- Last upright gear in a toy's drive. It turns a steel shaft only through an overload clutch, and must ride free on that shaft when the clutch slips.
- Datum: the seat it stands on, on the shaft's axis; z up. Shaft 2 mm across.
- Driving pinion: 14 teeth, module 0.5, 20°, shift +0.3, 12.5 mm away, z 2.4 to 7.1. Below it, on the same axis, a wheel 18.8 mm across occupies z 0.4 to 2.4.
- Clutch, fixed to the shaft: z 4.0 to 7.0, arms within 5.9 mm radius. Its three sprung noses have 0.8 mm radius, on a circle of 6.15 mm radius, and must be pressed in 0.35 mm to slip.
- Torque up to 30 mN m, about 430 rpm, greased.
- Yearly need: 100,000.

At 12.5 mm centres a 14-tooth pinion calls for 36 teeth, shifted −0.3 to match it. That leaves a root radius of 8.2 mm, with room for the clutch inside, so the gear becomes a cup.

The noses reach 6.95 mm. A cup of 6.6 mm radius therefore presses them in by the 0.35 mm asked. Its wall has 18 notches of 0.85 mm radius; 18 divides by three, so all three noses seat together and share the load, 30/(3 × 6.15) = 1.6 N each. Behind the notches 1.2 mm of rim remains under the teeth.

The teeth start at z 2.9, 0.5 mm above the neighbouring wheel. Below them only a hub of 2.4 mm radius goes down to the seat, past that wheel's edge at 3.1 mm.

Moulded acetal suits both the sliding noses and the 2.1 mm bore, which runs straight on the steel.

The model, in build123d:

```python
"""Shaft gear. A cup that rides free on the steel shaft, and drives it through the clutch's noses."""

import math
from build123d import *

DRAFT = 1.0
MODULE, PRESSURE_ANGLE, BACKLASH = 0.5, 20, 0.1
PINION_TEETH = 10
SECOND_TEETH = 12
THIRD_TEETH = 14
WHEEL_TEETH = 36
SHIFT = 0.3  # on the pinions, and taken off the spur wheels
TOOTH_HEIGHTS = {PINION_TEETH: (1.25, 0.8), SECOND_TEETH: (1.35, 0.85), THIRD_TEETH: (1.35, 0.9), WHEEL_TEETH: (1.25, 1.1)}  # root and tip, in modules
SHAFT_D = 2
SLIP_D = SHAFT_D + 0.1
GEAR_HUB_D = 4.4
SHAFT_WEB_Z = (2.9, 3.9)
CUP_TOP = 6.5
CUP_R = 6.6
NOTCHES = 18
NOTCH_R = 0.85
NOSE_CIRCLE_R = 6.15


def slope(degrees):
    return math.tan(math.radians(degrees))


def inset(points, by, open_end=False):
    """The outline moved inward."""
    flat = [Vector(*p[:2]) for p in points]
    sides = list(zip(flat, flat[1:] + flat[:1]))
    turn = math.copysign(1, sum(a.cross(b).Z for a, b in sides))
    normals = [Vector(a.Y - b.Y, b.X - a.X).normalized() * turn for a, b in sides]
    moves = [by] * (len(points) - 1) + [0 if open_end else by]
    out = []
    for k, p in enumerate(flat):
        m, n, a, b = normals[k - 1], normals[k], moves[k - 1], moves[k]
        det = m.cross(n).Z
        q = p + (n * b if abs(det) < 1e-6 else Vector(a * n.Y - b * m.Y, b * m.X - a * n.X) / det)
        out.append((q.X, q.Y, *points[k][2:]))
    return out


def outline(plane, points, height=0, smooth=False):
    """A closed wire of lines and arcs, or one smooth curve closed by a line."""
    spots = [plane.from_local_coords((p[0], p[1], height)) for p in points]
    if smooth:
        return Wire([Edge.make_spline(spots), Edge.make_line(spots[-1], spots[0])])
    edges, count = [], len(points)
    for k in (k for k in range(count) if len(points[k]) == 2):
        if len(points[(k + 1) % count]) == 3:
            edges.append(Edge.make_three_point_arc(spots[k], spots[(k + 1) % count], spots[(k + 2) % count]))
        else:
            edges.append(Edge.make_line(spots[k], spots[(k + 1) % count]))
    return Wire(edges)


def faceted(near, far):
    """The flat-sided solid between two polygons."""
    sides = [(near[k - 1], near[k], far[k], far[k - 1]) for k in range(len(near))]
    return Solid(Shell([Face(Wire.make_polygon(p)) for p in (near, far, *sides)])).fix()


def prism(plane, points, start, end, draft=0, smooth=False):
    """The outline at start, drawn along the plane's normal to end. It widens by the draft, or narrows if that is negative."""
    if not draft:
        return Solid.extrude(Face(outline(plane, points, start, smooth)), plane.z_dir * (end - start))
    grown = inset(points, -abs(end - start) * slope(draft))
    if smooth or any(len(p) == 3 for p in points):
        return Solid.make_loft([outline(plane, points, start, smooth), outline(plane, grown, end, smooth)], ruled=True)
    return faceted(*([plane.from_local_coords((*p, h)) for p in ring] for ring, h in ((points, start), (grown, end))))


def rod(plane, at, d, start, end, draft=0):
    """A round pin or hole along the plane's normal, d across at start; draft as for a prism."""
    long = abs(end - start)
    foot = Plane(plane.from_local_coords((*at, start)), x_dir=plane.x_dir, z_dir=plane.z_dir * (end - start))
    return Solid.make_cone(d / 2, d / 2 + long * slope(draft), long, foot) if draft else Solid.make_cylinder(d / 2, long, foot)


def turned(points, origin=(0, 0, 0), axis=(0, 0, 1), seam=(1, 0, 0)):
    """A solid of revolution from (place along the axis, radius)."""
    plane = Plane(origin=origin, x_dir=axis, z_dir=Vector(axis).cross(Vector(seam)))
    return Solid.revolve(Face(outline(plane, points)), 360, Axis(origin, axis))


def half_tooth(teeth, shift, r):
    """Half the angle that an involute tooth spans at radius r."""
    pressure = math.radians(PRESSURE_ANGLE)
    pitch_r = MODULE * teeth / 2
    here = math.acos(min(pitch_r * math.cos(pressure) / r, 1))
    thick = MODULE * (math.pi / 2 + 2 * shift * math.tan(pressure)) - BACKLASH / 2
    return thick / (2 * pitch_r) + math.tan(pressure) - pressure - math.tan(here) + here


def gear_radii(teeth, shift):
    """Root and tip. The pinions' tips are short, to keep their land; the wheels' are long, so that the mesh outlasts the bearings' play."""
    pitch_r, (root, tip) = MODULE * teeth / 2, TOOTH_HEIGHTS[teeth]
    return pitch_r + MODULE * (shift - root), pitch_r + MODULE * (shift + tip)


def teeth_of(teeth, shift, z0, z1):
    """A spur gear with a tooth on +x."""
    root, tip = gear_radii(teeth, shift)
    base = max(root, MODULE * teeth / 2 * math.cos(math.radians(PRESSURE_ANGLE)))
    flank_radii = [(root,)] * (base > root) + [(base,), ((base + tip) / 2, "arc"), (tip,)]
    points = []
    for k in range(teeth):
        for way in (-1, 1):
            for r, *kind in flank_radii[::-way]:
                angle = 2 * math.pi * k / teeth + way * half_tooth(teeth, shift, r)
                points.append((r * math.cos(angle), r * math.sin(angle), *kind))
    return prism(Plane.XY, points, z0, z1)


def bore(d, z0, z1):
    """A shaft hole with a lead-in at both ends."""
    r = d / 2
    return turned([(z0, 0), (z0, r + 0.25), (z0 + 0.3, r), (z1 - 0.3, r), (z1, r + 0.25), (z1, 0)])


with BuildPart() as gear:
    add(teeth_of(WHEEL_TEETH, -SHIFT, SHAFT_WEB_Z[0], CUP_TOP))
    add(rod(Plane.XY, (0, 0), GEAR_HUB_D + 0.4, SHAFT_WEB_Z[0], 0, -DRAFT))
    with BuildSketch(Plane.XY.offset(SHAFT_WEB_Z[1])):
        Circle(CUP_R)
        with PolarLocations(NOSE_CIRCLE_R, NOTCHES):
            Circle(NOTCH_R)
    extrude(amount=CUP_TOP, mode=Mode.SUBTRACT)
    add(bore(SLIP_D, 0, SHAFT_WEB_Z[1]), mode=Mode.SUBTRACT)

result = gear.part
```
